The heater of a site welding machine has its thermostat in a steel box that hangs upright on a stand. This part closes the box's front and carries the operator's keypad and the heater's socket. Positions are from the centre of the front, x to the right, y up, in mm.

- Box: 185 wide, 103 high. Its rim carries a soft gasket, squeezed to 2.
- M3 threads in the rim at (±82, ±40).
- Socket: 400 V, its metal shell earthed by a wire; body 64 x 34, centred, passing through; its flange is held by M3 screws at (±41.5, ±16).
- Keypad: stuck on at x = −66. Its display, 16 wide and 14 high and centred at y = 11, passes through.
- The socket is plugged and unplugged by hand.
- Rain from above; 150 a year.

I make the cover from 1.5 mm DC01 sheet, laser cut and bent twice. A flat sheet would leave the gasket's edge open to rain and would flex when the plug is pulled. Skirts along the top and bottom edges cure both. They reach 7 mm past the box's rim and stand 1.5 mm off its walls, so the cover slips on over paint.

The socket's opening is 66 x 35 mm, which leaves 1 mm at each end of the body and 0.5 mm above and below it. The display's is 17 x 15 mm, and the keypad covers its edge.

Four 3.4 mm holes pass the rim's screws. For the socket, 1.5 mm of sheet would hold only three turns of an M3 thread, so four 4.2 mm holes take pressed-in nuts.

The cover is powder coated after bending and after the nuts are pressed in, with their threads plugged.

The cover has no earth point of its own, and with plain screws paint could part it from the socket's earthed shell; a loose wire would then make it live. So each of the socket's four screws has an M3 toothed lock washer under its head. It bites through the shell's paint, and earths the cover through screw and nut, which is pressed into bare steel.

The part in build123d (millimetres):

```python
"""Thermostat cover. Its two skirts stiffen it and keep rain off the gasket.
x and y are the brief's; z = 0 is the outside of the box's back, and the cover's face lies at z = 60."""

from math import acos, sin, tan
from build123d import *

Z = Vector(0, 0, 1)
ORIGIN = (0, 0, 0)
CUT = Mode.SUBTRACT
BOX_W = 185
BOX_H = 103
BOX_D = 60
BOX_T = 1.5
BOX_SCREWS = [(x, y) for x in (-82, 82) for y in (-40, 40)]
SOCKET_SCREWS = [(x, y) for x in (-41.5, 41.5) for y in (-16, 16)]  # size 10 B bulkhead housing
CLINCH_D = 4.2
SETTER_X, READOUT = -66, (-8, 8, 4, 18)  # the keypad that sets the temperature, and its display


def at(point, way=Z, across=None):
    """A place whose z points along way."""
    return Plane(origin=point, z_dir=way, x_dir=across).location


def level(z, points):
    return [(x, y, z) for x, y in points]


def outline(*corners):
    """A face through corners (x, y) or (x, y, radius)."""
    points, turns = [Vector(*c[:2]) for c in corners], []
    for k, (corner, p) in enumerate(zip(corners, points)):
        if len(corner) < 3:
            turns.append((p, p))
            continue
        back, on = (points[k - 1] - p).normalized(), (points[(k + 1) % len(points)] - p).normalized()
        half, r = acos(back.dot(on)) / 2, corner[2]
        turns.append((p + back * (r / tan(half)), p + (back + on).normalized() * (r / sin(half) - r), p + on * (r / tan(half))))
    edges = []
    for turn, following in zip(turns, turns[1:] + turns[:1]):
        if len(turn) == 3:
            edges.append(Edge.make_three_point_arc(*turn))
        if (turn[-1] - following[0]).length > 1e-6:
            edges.append(Edge.make_line(turn[-1], following[0]))
    face = Face(Wire(edges))
    return face if face.normal_at().Z > 0 else outline(*corners[::-1])


def oblong(x0, x1, y0, y1, r=0):
    return outline(*[(x, y, r) if r else (x, y) for x, y in ((x0, y0), (x1, y0), (x1, y1), (x0, y1))])


def folded(t, r, *middle):
    """The section of a sheet t thick along its middle line, bent to the inside radius r."""
    points = [Vector(*p) for p in middle]
    normals = [Z.cross((b - a).normalized()) for a, b in zip(points, points[1:])]
    sides = {1: [], -1: []}
    for p, a, b in zip(points, normals[:1] + normals, normals + normals[-1:]):
        for side, corners in sides.items():
            q, turn = p + (a + b) * (side * t / 2 / (1 + a.dot(b))), a.cross(b).Z * side
            corners.append((q.X, q.Y) if abs(turn) < 1e-9 else (q.X, q.Y, r if turn > 0 else r + t))
    return outline(*sides[1], *sides[-1][::-1])


def boss(d, length, points=(ORIGIN,), way=Z, mode=Mode.ADD):
    with Locations(*[at(p, way) for p in points]):
        Cylinder(d / 2, length, align=(Align.CENTER, Align.CENTER, Align.MIN), mode=mode)


def drill(d, depth, points=(ORIGIN,), way=Z, sink=0):
    """Holes from points along way; sink: the size of the ISO 10642 screw that lies flush in them."""
    boss(d, depth, points, way, CUT)
    if sink:
        with Locations(*[at(p, way) for p in points]):
            Cone(1.12 * sink, d / 2, 1.12 * sink - d / 2, align=(Align.CENTER, Align.CENTER, Align.MIN), mode=CUT)


def block(x0, x1, y0, y1, z0, z1, r=0, mode=Mode.ADD):
    extrude(Pos(0, 0, z0) * oblong(x0, x1, y0, y1, r), z1 - z0, mode=mode)


y, z = BOX_H / 2 + 1.5 * BOX_T, BOX_D - BOX_T / 2
with BuildPart() as part:
    extrude(Plane.YZ * folded(BOX_T, BOX_T, (-y, z - 10), (-y, z), (y, z), (y, z - 10)), BOX_W / 2, both=True)
    block(-33, 33, -17.5, 17.5, 0, BOX_D, 2, CUT)
    extrude(Pos(SETTER_X, 0) * Face(oblong(*READOUT).outer_wire().offset_2d(0.5)), BOX_D, mode=CUT)
    drill(3.4, BOX_T, level(BOX_D, BOX_SCREWS), -Z)
    drill(CLINCH_D, BOX_T, level(BOX_D, SOCKET_SCREWS), -Z)  # for pressed-in nuts, which also earth the cover

result = part.part
```
